A disc padlock has to sit firmly inside a folded steel housing. This part locates its rim and anchors the plate that clamps it.

Measure from the middle of the housing's underside, x right and z up. Inside, the housing runs from x -35 to 35 and from z 4 to 106. The padlock is 60 mm across and 24 thick, with edges rounded by 6 mm, and its axis is at x 3, z 59. The clamping plate lies behind it and is held by four M6 screws at x -16 and 22, z 27 and 93. A lug, 5 mm thick and 25 high, passes from back to front at x 3, z 34, and needs 2 mm of room all round.

A 1,000 N pull at the lug's height reaches this part through the screws. Rain gets in. Quantity: 3,000 a year.

With the lug 7 mm above the lower screws, those two take 89% of the pull, about 450 N each. Plate of 6 mm gives M6 threads one diameter of engagement, so the seat is 6 mm S355MC, laser cut, then drilled and tapped in a jig and welded into the housing.

The nest is 62 mm across and centred 1 mm above the padlock's axis, so the padlock rests on its bottom. The padlock sits off centre. A full ring would leave a 0.5 mm sliver at the right, so the nest opens there through a 32 mm mouth and the plate becomes a C.

At 69 x 101.5 mm the seat leaves 0.5 mm for welding at the sides and top. Its corners are clipped by 5 mm to let water past. A window of 12 x 29 mm, open to the nest, lets the lug through. It is zinc plated with the housing.

The model, in OpenSCAD:

```openscad
// Padlock seat. Stands on the floor of the housing (the shroud) and rings the padlock's rim.
// x runs right and y up from the middle of the housing's underside; z = 0 is the middle of the plate's thickness.

$fn = 96;

COLLAR_T = 6;
SHEET = 4;
CORNER_R = 2;
SEAM_GAP = 0.5;  // between plates that are welded
SHROUD_W = 78;
SHROUD_H = 110;
KEY_X = 3;
LOCK_D = 60;
LOCK_Z = 59;
SHACKLE_R = 25;
WINDOW_W = 12;  // the lug's way through
WINDOW_H = 29;
NEST_D = 62;
NEST_MOUTH = 32;
SEAT_CLIP = 5;
SCREW_D = 6;
SCREW_X = 38;
SCREW_Z = 66;
LUG_Z = LOCK_Z - SHACKLE_R;
NEST_Z = LOCK_Z + (NEST_D - LOCK_D) / 2;  // the padlock's rim lies on the bottom of the nest
SCREWS = [for (row = [-1, 1], side = [-1, 1])
    [KEY_X + side * SCREW_X / 2, NEST_Z + row * SCREW_Z / 2]];  // the lower pair first

width = SHROUD_W - 2 * (SHEET + SEAM_GAP);
height = SHROUD_H - 2 * SHEET - SEAM_GAP;

module seat() {
    // water runs past the corners
    translate([0, SHEET + height / 2])
        hull() {
            square([width - 2 * SEAT_CLIP, height], center = true);
            square([width, height - 2 * SEAT_CLIP], center = true);
        }
}

// the nest opens toward the near wall
module nest() {
    translate([KEY_X, NEST_Z]) {
        circle(d = NEST_D, $fn = 192);
        translate([0, -NEST_MOUTH / 2])
            square([width, NEST_MOUTH]);
    }
}

module window() {
    translate([KEY_X, LUG_Z])
        offset(r = CORNER_R)
            square([WINDOW_W - 2 * CORNER_R, WINDOW_H - 2 * CORNER_R], center = true);
}

module screws() {
    for (p = SCREWS)
        translate(p)
            circle(d = SCREW_D);  // tapped
}

linear_extrude(height = COLLAR_T, center = true)
    difference() {
        seat();
        nest();
        window();
        screws();
    }
```
